Four grooved walls, two in line on each side, and two ledges form a travelling holder for a deck of cards. Its front end needs a part that ties them together and keeps the walls parallel. The two front walls have no other screws, only a pin each in the ledge.

Datum: midway between the walls, level with the ledges' top.

- Walls: 88 mm high, outer faces at x -40.5 and 40.5, M3 threads at x -37 and 37, z 4, 43 and 82.
- Ledges: 10 mm deep below the datum, M2.5 threads at x -31.5, 31.5 and 37, z -4.
- A small sensor flag behind the part: M2 threads at x -13.5 and 7, z -4.
- Screws are 8 mm long at walls and ledges, where the threads are 7 mm deep, and 4 mm at the flag, which is 2 mm thick.
- Load: 10 N sideways at the top while cards are loaded.
- Five a year, used indoors.

The walls' front ends depend on this part, so it is one flat sheet over the whole end, 81 x 98 mm, and not a strip at top and bottom. It is laser-cut from 6061 with all eleven holes in the same cut, which holds them in position to each other, and then tumbled, as hands pass it when cards are loaded.

The thickness of 2 mm follows from the screws. Those at the walls and ledges then enter 6 mm of their 7 mm threads, and the flag's screws end flush with the flag.

Strength is no issue. A sideways push of 10 N at 88 mm gives 880 N mm in the sheet's own plane, where its section modulus is 2 x 81² / 6 = 2187 mm³, or 0.4 MPa. The wall holes have 0.2 mm clearance all round, and one pin places only a wall's foot: the wall could still turn on it and lean. The sheet's clamp on the walls' ends keeps them parallel, so they are set parallel before the wall screws are tightened.

The part in CadQuery (millimetres):

```python
"""Magazine front, drawn flat: y is up (the brief's z), and z runs forward from the back face. Its origin is midway between the walls, level with the ledges' top."""

import cadquery as cq

CLEARANCE = {2: 2.4, 2.5: 2.9, 3: 3.4, 4: 4.5}
MAG_W = 81
END_T = 2
WALL_H = 88
WALL_SCREW_X = 37
WALL_SCREW_Z = (4, 43, 82)
LEDGE_H = 10
LEDGE_SCREW_X = (31.5, 37)
LOW_ROW_Z = -4
FLAG_SCREW_X = (-13.5, 7)

WALL_SCREWS = [(s * WALL_SCREW_X, z) for s in (-1, 1) for z in WALL_SCREW_Z]
FRONT_LEDGE_SCREWS = [(x, LOW_ROW_Z) for x in (-LEDGE_SCREW_X[0], *LEDGE_SCREW_X)]
FLAG_SCREWS = [(x, LOW_ROW_Z) for x in FLAG_SCREW_X]

result = (
    cq.Workplane("XY", origin=(0, -LEDGE_H, 0))
    .box(MAG_W, WALL_H + LEDGE_H, END_T, centered=(True, False, False))
    .edges("|Z")
    .fillet(0.5)
    .faces(">Z")
    .workplane(origin=(0, 0, 0))
    .pushPoints(WALL_SCREWS)
    .hole(CLEARANCE[3])
    .pushPoints(FRONT_LEDGE_SCREWS)
    .hole(CLEARANCE[2.5])
    .pushPoints(FLAG_SCREWS)
    .hole(CLEARANCE[2])
)
```
